Two safety scanners look out through a slot round the foot of a driverless truck. We need the wall at the back of that slot, which also joins the floor plate below to the canopies above. Datum: x forward from the rear wall, y from the centre line, z from the floor.

- Floor plate top at z 90, canopies' underside at z 160.
- Scanner bodies 92 mm across, centred at x 295, y ±380, each viewing 270° away from the truck.
- The whole base, about 25 kg, hangs by this wall on two chassis tongues: 10 mm thick at y ±210, z 130 to 148, pointing forward to x 312. Someone may also step on it with 1 kN.
- Four M8 screws through the rear wall keep the base on the tongues. They hold two tabs welded on top of this wall's rear ends: x 0 to 10, y ±356 to ±396, from z 160 up.
- The bumper's front face is at x 418, its sides at y ±465.

Yearly need: 200.

The wall is a single 4 mm S235 strip, 70 mm high, laser-cut and folded four times by 45°. One piece gives the floor plate and canopies a continuous line to weld to.

Its front stands at x 302 and its sides at y ±380. An 80 × 80 mm chamfer passes behind each scanner with over 5 mm to spare. The front clips some 5° of each view, but that ray stays behind the bumper's face all the way across.

Two slots, 12 mm wide, slide over the tongues with 1 mm clearance at the sides and below. The upper edge of each slot rests on its tongue. A foot on one corner of the bumper, at most at x 418 and 465 mm off the centre line, also levers the base against its rear screws. It puts up to 1,000 × (418/300 + 465/210)/2 + 125 = 1,930 N on the nearer tongue. That bears 1,930/(10 × 4) = 48 MPa, so the sheet needs no doubling there. The bends have an 8 mm outer radius.

CAD program (build123d, mm):

```python
"""Slot wall. z = 0 is its lower edge, on the floor plate's top 90 mm above the floor."""

import math
from build123d import *

SIDES = (-1, 1)  # right, left
SILL_Z, SILL_T = 82, 8
SLOT_FRONT, SLOT_SIDE, SLOT_CHAMFER = 302, 380, 80  # back of the scanners' slot
BASE_T = 4
SCANNER_Z = (92, 160)
TONGUE_Z = (130, 148)
BASE_GAP = 1
PLATE = 10
LINK_Y, LUG_GAP = 190, 30  # with PLATE, these place the chassis tongues at y ±210
UPRIGHT_Y = LINK_Y + (LUG_GAP + PLATE) / 2
INSIDE, OUTSIDE = UPRIGHT_Y - PLATE / 2, UPRIGHT_Y + PLATE / 2


def middle(span):
    return (span[0] + span[1]) / 2


def outline(*corners):
    """A closed outline through corners (u, v) or (u, v, radius)."""
    with BuildSketch() as shape:
        Polygon(*[c[:2] for c in corners], align=None)
        for corner in corners:
            if len(corner) > 2:
                fillet(shape.vertices().sort_by_distance(corner[:2])[0], corner[2])
    return shape.sketch


def inset(line, distance):
    """The line of corners moved to its left, with its radii to suit."""
    ways = [(Vector(b[:2]) - Vector(a[:2])).normalized() for a, b in zip(line, line[1:])]
    moved = []
    for corner, before, after in zip(line, ways[:1] + ways, ways + ways[-1:]):
        spot = Vector(corner[:2]) + Vector(0, 0, 1).cross(before + after) * (distance / (1 + before.dot(after)))
        moved.append((spot.X, spot.Y, *[r - math.copysign(1, before.cross(after).Z) * distance for r in corner[2:]]))
    return moved


def strip(thickness, *line):
    """The section of a bent strip, which lies to the left of the line."""
    return outline(*line, *reversed(inset(line, thickness)))


def block(x, y, z, mode=Mode.ADD):
    """A box between three spans."""
    with Locations((middle(x), middle(y), middle(z))):
        Box(abs(x[1] - x[0]), abs(y[1] - y[0]), abs(z[1] - z[0]), mode=mode)


def slot_line():
    right = [(0, -SLOT_SIDE), (SLOT_FRONT - SLOT_CHAMFER, -SLOT_SIDE, 2 * BASE_T), (SLOT_FRONT, SLOT_CHAMFER - SLOT_SIDE, 2 * BASE_T)]
    return right + [(c[0], -c[1], *c[2:]) for c in reversed(right)]


with BuildPart() as wall:
    with BuildSketch():
        add(strip(BASE_T, *slot_line()))
    extrude(amount=SCANNER_Z[1] - SILL_Z - SILL_T)
    for s in SIDES:  # slots for the chassis tongues
        block((SLOT_FRONT - BASE_T, SLOT_FRONT), (s * (INSIDE - BASE_GAP), s * (OUTSIDE + BASE_GAP)), [z - SILL_Z - SILL_T for z in (TONGUE_Z[0] - BASE_GAP, TONGUE_Z[1])], Mode.SUBTRACT)

result = wall.part
```
